On the roof of a camera drone a small head turns once a second and measures the distance to obstacles. This is its cover, 60,000 a year.

All heights are above the roof, in mm, on the turning axis; x is forward and y left.
- It turns over a fixed round neck, 18 across and 12 high, without touching.
- A floor plate, 18.4 square, from 13.7 to 14.7, carries it. The two are glued.
- The range sensor on that floor is 14 wide and reaches up to 20.7. It looks out to the right.
- Its window insert fits an opening of 10 x 4.4, centred at 17, from inside.
- Nothing may stand higher than 40.
- Outdoor use; it is handled whenever the drone is folded.

A square box gives the window a flat face and encloses the square floor, so the hood is 21 mm square with 1.2 mm walls. Its inside is 18.5 mm at the floor plate, which leaves just over 0.05 mm on each side. I mould it in ABS, open below.

The rim ends at 12.5 mm, half a millimetre above the fixed neck. Four ribs inside end at 14.7 mm and rest on the floor, which sets the height before the glue hardens.

Above 22.3 mm the roof slopes in to a small flat at 26 mm. That clears the sensor and leaves no sharp upper corners for fingers or a case to catch.

The window's opening has a chamfered frame, so the hood's edge cuts less into the view at an angle. One slide forms it, together with a 1 mm hole above it; a second slide forms a 1 mm hole in the rear face.

The model, in CadQuery:

```python
"""Scanner hood."""

import math
import cadquery as cq

SHELL = 1.2
DRAFT = 0.7  # degrees
HEAD_HALF, HEAD_LOW, HEAD_HIGH, HEAD_FLOOR = 10.5, 12.5, 22.3, 13.7
HEAD_SEAT, HEAD_CAP = HEAD_FLOOR + 1, 26
HEAD_EDGE = 0.5  # chamfer of the rim and of the window
SCAN_WINDOW = (10, 4.4, 17)  # width, height, middle


def outline(width, height, radius, z=0, inset=0, plane="XY"):
    """A rounded rectangle at height z over the plane, moved inward by inset."""
    x, y = width / 2 - inset, height / 2 - inset
    r = max(radius - inset, 0.2)
    k = r * (1 - math.sqrt(0.5))  # from the sides to the middle of a corner arc
    return (
        cq.Workplane(plane)
        .workplane(offset=z)
        .moveTo(-x, -y + r)
        .threePointArc((-x + k, -y + k), (-x + r, -y))
        .lineTo(x - r, -y)
        .threePointArc((x - k, -y + k), (x, -y + r))
        .lineTo(x, y - r)
        .threePointArc((x - k, y - k), (x - r, y))
        .lineTo(-x + r, y)
        .threePointArc((-x + k, y - k), (-x, y - r))
        .close()
        .val()
    )


def stack(*wires):
    """A ruled loft through outlines."""
    return cq.Workplane(obj=cq.Solid.makeLoft(list(wires), True))


def head_skin(wall=0.0):
    plan = (2 * HEAD_HALF, 2 * HEAD_HALF, 1.3)
    cap = (0.45 * 2 * HEAD_HALF, 0.45 * 2 * HEAD_HALF, 1.3)
    if wall:
        rim = [outline(*plan, HEAD_LOW - 1, wall)]
    else:
        rim = [outline(*plan, HEAD_LOW, HEAD_EDGE), outline(*plan, HEAD_LOW + HEAD_EDGE)]
    return stack(
        *rim,
        outline(*plan, HEAD_HIGH - wall / 2, wall + 0.14),
        outline(*cap, HEAD_CAP - wall, wall / 4),
    )


def scan_window():
    """The opening in the hood's right face, with its chamfered frame."""
    w, h, z = SCAN_WINDOW
    return stack(
        outline(w, h, 0.8, HEAD_HALF - 1.6, plane="XZ"),
        outline(w, h, 0.8, HEAD_HALF - HEAD_EDGE - 0.1, plane="XZ"),
        outline(w, h, 0.8, HEAD_HALF + 0.1, -HEAD_EDGE - 0.2, plane="XZ"),
    ).translate((0, 0, z))


def scan_lamp_hole():
    return cq.Workplane("XZ", origin=(-3.6, -HEAD_HALF - 1, 20.6)).circle(0.5).extrude(-2.5)


def scan_rear_hole():
    return cq.Workplane("YZ", origin=(-HEAD_HALF - 1, 0, SCAN_WINDOW[2])).circle(0.5).extrude(2.5)


def make_scanner_hood():
    # seat the floor
    rib_in, rib_out = 7.8, HEAD_HALF - 0.6
    ribs = (
        cq.Workplane("XY", origin=(0, 0, HEAD_CAP))
        .rarray(rib_in + rib_out, 12, 2, 2)
        .rect(rib_out - rib_in, 1.4)
        .extrude(HEAD_SEAT - HEAD_CAP, taper=DRAFT)
        .intersect(head_skin(SHELL / 2))
    )
    return (
        head_skin()
        .cut(head_skin(SHELL))
        .union(ribs)
        .cut(scan_window())
        .cut(scan_lamp_hole())
        .cut(scan_rear_hole())
    )


result = make_scanner_hood()
```
